Two corner posts hold up the low deck of a robot's cart; one drawing should serve left and right. That makes 300 a year.

Datum: the middle of the post's foot on the cart's floor plate, with −y facing out. The deck's edge begins 330 mm up. A 50 mm square rail joins the post's side near the top.

M5 screws enter the outer face:
- left post: end panel at x −12.5, heights 60, 100, 225 and 265; side panel at x +12.5, heights 60 and 265
- right post, turned half round: end panel and two door hinges at x +12.5, at all four heights

Someone may put 1,000 N on the deck, or lean with 200 N on the open door, 440 mm from hinges that are 165 mm apart. The panels come off for service. Paint mist and solvent wipes are normal.

The screws decide this post more than the deck does. The panels come off often and there is no reaching behind for nuts, so the wall itself must hold an M5 thread. A 5 mm wall gives six turns.

Leaning on the door pulls the upper hinge with 200 × 440 / 165 = 533 N. Its pin stands over the post's middle, 12.5 mm from the screws, so the leaf pries on the edge of the tube's flat, 5 mm beyond them. That makes 533 × 17.5 / 5 = 1,866 N, or 933 N a screw, which is still little for that thread.

A 50 mm square tube gives room for two rows of screws, 25 mm apart, and matches the rail. I drill all four heights in both rows. Two holes stay empty on the left post and four on the right, but the same piece then fits both corners.

It is sawn from S235 tube to 329 mm, 1 mm short of the deck's edge, and welded at the foot. The deck's 1,000 N adds about 1 MPa on 857 mm² of section.

The part in OpenSCAD (millimetres):

```openscad
// Short post.

$fn = 96;

CORNER = 25;
BODY_Z = 190;
DECK_Z = 560;
LID_EDGE = CORNER;
// frame; the wall takes an M5 thread
CHASSIS_T = 15;
TUBE = 50;
TUBE_WALL = 5;
TUBE_R = 7.5;
FRAME_Z = BODY_Z + CHASSIS_T;
ROW = TUBE / 4;  // panel screws lie this far from a post's middle
HINGE_ROWS = [265, 305, 430, 470];
SHORT_TOP = DECK_Z - LID_EDGE - 1;
eps = 1;


module rounded_square(size, r) {
    offset(r = r) square(size - 2 * r, center = true);
}

module tube_section(size, wall, r) {
    difference() {
        rounded_square(size, r);
        rounded_square(size - 2 * wall, r - wall);
    }
}

// The room of a hole below z = 0.
module plain(d, depth) {
    translate([0, 0, -depth]) cylinder(d = d, h = depth + eps);
}

// Holes in the -y face of a post, in two columns.
module post_rows(rows, m) {
    for (x = [-ROW, ROW], z = rows)
        translate([x, -TUBE / 2, z - FRAME_Z])
            rotate([90, 0, 0])
                plain(m, TUBE_WALL + 1);
}

// Square tube along z; the children are cut from it.
module make_frame_tube(length) {
    difference() {
        linear_extrude(height = length) tube_section(TUBE, TUBE_WALL, TUBE_R);
        children();
    }
}


make_frame_tube(SHORT_TOP - FRAME_Z) post_rows(HINGE_ROWS, 5);
```
